Air outlets for the user sit in a recess on top of a robot's elbow. This part holds them, and also gives the plastic cover two fixing points there. Datum: the elbow casting's sloping joint face; x along it, y across from the middle, h square to it.

- Casting: four M3 threads at x 52 and 78, y ±42.
- Outlets: four bulkhead fittings, M8 × 0.75, at x 46 and y ±6.5 and ±19.5. Their shoulders sit at h 38, and their studs reach 10 mm down.
- Cover: the recess floor rests at h 38, with M3 screws at x 68, y ±21. No nut can be held from behind once it is on.
- The cover is 98 mm wide inside at the joint face.
- Load: about 50 N when a tube is pushed in.
- Dry room; 3,000 a year.

The outlets stand 38 mm above the only place to screw to, so a hat shape does the job: two feet, two legs and a flat top, bent from one strip 52 mm wide. It is 94 mm across the feet and fits inside the cover.

Thread length sets the sheet at 3 mm. That gives four turns of M8 × 0.75 for the fittings and six turns of M3 for the cover's screws, so the cover's screws need no nut. The fittings also get lock nuts, before the bracket goes in. Strength has plenty in hand: 50 N in the middle of the 56 mm span gives 700 N mm, or about 11 MPa across a fitting's hole.

The feet's holes are 3.8 mm, wider than M3 needs, because four bends add up their errors between them. The blank is laser-cut with the feet's holes only, then bent. On the top, the outer fittings' threads end 1.5 mm from the bends and the cover's threads 2.5 mm, and bending would pull holes so close out of shape. So the top is drilled and tapped after bending. The zinc plating protects the mild steel.

The model, in build123d:

```python
"""Service bracket.

The model's x is the brief's y, its y is the brief's x reversed, and its z is h, from the joint face.
"""

from collections import namedtuple
from build123d import *

PITCH = {2.5: 0.45, 3: 0.5, 4: 0.7, 5: 0.8, 6: 1, 8: 1.25, 10: 1.5}
SHEET = 1.5
AIR_PITCH = 13
SERVICE_X0, SERVICE_X1, SERVICE_Y, SERVICE_H, SERVICE_T, SERVICE_FOOT = 35, 87, 31, 38, 3, 47
SERVICE_AIR_X, WELL_SCREW_X = 46, 68
Z = (0, 0, 1)
BACK = (-1, 0, 0)
DOWN = (0, 0, -1)
CUT = Mode.SUBTRACT
Holes = namedtuple("Holes", "at way d depth pitch reamed blind sink rise", defaults=(0, False, False, None, 0))


def tapped(at, way, size, depth, blind=True, pitch=None, sink=None, rise=0):
    return Holes(at, way, size, depth, pitch or PITCH[size], blind=blind, sink=sink, rise=rise)


AIR_ROW = [(k - 1.5) * AIR_PITCH for k in range(4)]
SERVICE_SCREWS = [(x, s * 42) for x in (52, 78) for s in (1, -1)]
WELL_SCREWS = [(WELL_SCREW_X, 21), (WELL_SCREW_X, -21)]


def level(z):
    return Plane.XY.offset(z)


def side(y):
    """Sketch coordinates x and z."""
    return Plane.XZ.offset(-y)


def outline(plane, corners):
    """A polygon; a corner's third number rounds it."""
    area = sum(a[0] * b[1] - b[0] * a[1] for a, b in zip(corners, corners[1:] + corners[:1]))
    with BuildSketch(plane) as sketch:
        Polygon(*[c[:2] for c in (corners if area > 0 else corners[::-1])], align=None)
        for u, v, radius in (c for c in corners if len(c) > 2):
            fillet(sketch.vertices().sort_by_distance((u, v, 0))[0], radius)
    return sketch.sketch


def turned(axis, profile, at=(0, 0, 0), mode=Mode.ADD):
    """Revolves corners (radius, height) about an axis through a point."""
    radial = Vector(BACK if abs(axis[2]) > 0.5 else DOWN)
    revolve(outline(Plane(at, radial, radial.cross(Vector(axis))), profile), Axis(at, axis), mode=mode)


def core_depth(holes):
    """How deep the drill goes, at its full diameter, ahead of a tap or reamer."""
    return holes.depth + (2 * holes.pitch if holes.pitch else holes.reamed)


def core_size(holes):
    return round(holes.d - (holes.pitch or 0.2 * holes.reamed) + 0.01, 1)


def drilled(*patterns):
    for holes in patterns:
        r = holes.d / 2
        mouth = [(0, -holes.rise), (holes.sink[0] / 2, -holes.rise), (holes.sink[0] / 2, holes.sink[1]), (r, holes.sink[1])] if holes.sink else [(0, -holes.rise), (r, -holes.rise)]
        core, deep = core_size(holes) / 2, core_depth(holes)
        tip = [(core, holes.depth), (core, deep), (0, deep + 0.6 * core)] if holes.blind else [(0, holes.depth)]
        with BuildPart(mode=Mode.PRIVATE) as hole:
            turned(Z, [*mouth, (r, holes.depth), *tip])
        add([Plane(point, z_dir=holes.way).location * hole.part for point in holes.at], mode=CUT)


def folded(path, y0, y1, t=SHEET):
    """Adds a bent strip. The path is one face of it, in x and z; the metal lies to its left, and bends have an inner radius of t."""
    points = [Vector(p) for p in path]
    normals = [(b - a).normalized().rotate(Axis.Z, 90) for a, b in zip(points, points[1:])]
    near, far = [], []
    for p, m, n in zip(points, normals[:1] + normals, normals + normals[-1:]):
        q, turn = p + (m + n) * (t / (1 + m.dot(n))), round(m.cross(n).Z)
        near.append((p.X, p.Y, t * (3 + turn) / 2)[:2 + abs(turn)])
        far.append((q.X, q.Y, t * (3 - turn) / 2)[:2 + abs(turn)])
    extrude(outline(side(y1), near + far[::-1]), y1 - y0)


def pierced(plane, points, width, length=0, turn=0):
    """Cuts round holes or slots through the sheet that lies at a plane."""
    with BuildSketch(plane) as sketch:
        with Locations(*[p[:2] for p in points]):
            SlotOverall(length, width, rotation=turn) if length else Circle(width / 2)
    extrude(sketch.sketch, 3, both=True, mode=CUT)


SERVICE_PATH = [(-SERVICE_FOOT, 0), *[(s * (SERVICE_Y - SERVICE_T), h * (SERVICE_H - SERVICE_T)) for s, h in ((-1, 0), (-1, 1), (1, 1), (1, 0))], (SERVICE_FOOT, 0)]
SERVICE_HOLES = {"air": tapped([(x, -SERVICE_AIR_X, SERVICE_H) for x in AIR_ROW], DOWN, 8, SERVICE_T, False, 0.75),
                 "screws": tapped([(y, -x, SERVICE_H) for x, y in WELL_SCREWS], DOWN, 3, SERVICE_T, False)}

with BuildPart() as bracket:
    folded(SERVICE_PATH, -SERVICE_X1, -SERVICE_X0, SERVICE_T)
    pierced(level(0), [(y, -x) for x, y in SERVICE_SCREWS], 3.8)
    drilled(*SERVICE_HOLES.values())

result = bracket.part
```
